Each side float of our rescue craft has a thruster strut braced against its tail. Inside the tail wall sits an aluminium bar that receives the brace's screws. Your part carries the brace force from that bar into the float's two side walls, because the tail wall is formed ASA under 2 mm thick and would flex.

Take the origin on the inside of the tail wall, on the float's centreline, at the bar's mid height; x runs forward. The bar is 33 mm wide, 25 mm high and 12 mm deep, against the wall. The float's side walls are 59.7 mm apart here, lean outward 3 degrees going up, and meet the tail wall in corners of about 13 mm radius. The float runs on forward for several hundred millimetres and is later filled with foam.

The force is 310 N along x, pushing when towing and pulling in reverse. Two per craft, 200 a year.

A flat plate lying level in the float takes this force in its own plane, where it is stiffest. I cut it by laser from 4 mm ASA, so that it bonds to the ASA walls with the same adhesive.

It is 80 mm long and 59.3 mm wide, which leaves 0.1 mm a side for the bond at its lower face. The aft corners are rounded to 18 mm and stay clear of the float's corners. That leaves 62 mm of straight edge on each side: 2 x 62 x 4 = 496 mm² of bond, or about 0.6 MPa in shear.

A notch 33.2 mm wide and 12.1 mm deep fits round the bar on three faces, so push and pull both go straight into the plate. At the front a scallop of 21.6 mm radius takes out the middle and leaves 8 mm at each side wall, where the last of the load passes.

CAD program (FreeCAD, mm):

```python
"""Tail gusset. Takes a brace's push and pull from its backing to both sides of the sponson.

The origin is in the middle of the aft edge, on the lower face: 0.1 mm clear of the tail wall and about 2 mm below the bar's mid height.
"""

import math
import FreeCAD as App
import Part
from FreeCAD import Vector

DRAFT = 3
WALL = 1.7  # mean thickness of the craft's formed walls: the floats' bottoms stay near 2.3, the thinnest roots are 1.0
GLUE = 0.1
SPONSON_W = 70
SPONSON_CORNER = 18
ROOT_Z = 230
BACKING_T = 12
KNEE_Z = 133
BRACE_RISE = 31
BRACE_BACKING = (33, 25)
GUSSET_L = 80
BULKHEAD_T = 4


def slope(angle):
    return math.tan(math.radians(angle))


BLOCK_Z = KNEE_Z + BRACE_RISE

half = SPONSON_W / 2 - WALL - GLUE - (ROOT_Z - BLOCK_Z + BULKHEAD_T / 2) * slope(DRAFT)
gusset = Part.makeBox(GUSSET_L, 2 * half, BULKHEAD_T, Vector(0, -half, 0))
corners = [e for e in gusset.Edges if e.BoundBox.ZLength > BULKHEAD_T / 2 and e.CenterOfMass.x < 1]
gusset = gusset.makeFillet(SPONSON_CORNER, corners)

notch_w = BRACE_BACKING[0] + 2 * GLUE
notch = Part.makeBox(BACKING_T + GLUE + 1, notch_w, BULKHEAD_T + 2, Vector(-1, -notch_w / 2, -1))
disc = Part.makeCylinder(half - 8, BULKHEAD_T + 2, Vector(GUSSET_L, 0, -1))
gusset = gusset.cut(notch).cut(disc).removeSplitter()

result = gusset
Part.show(result)
```
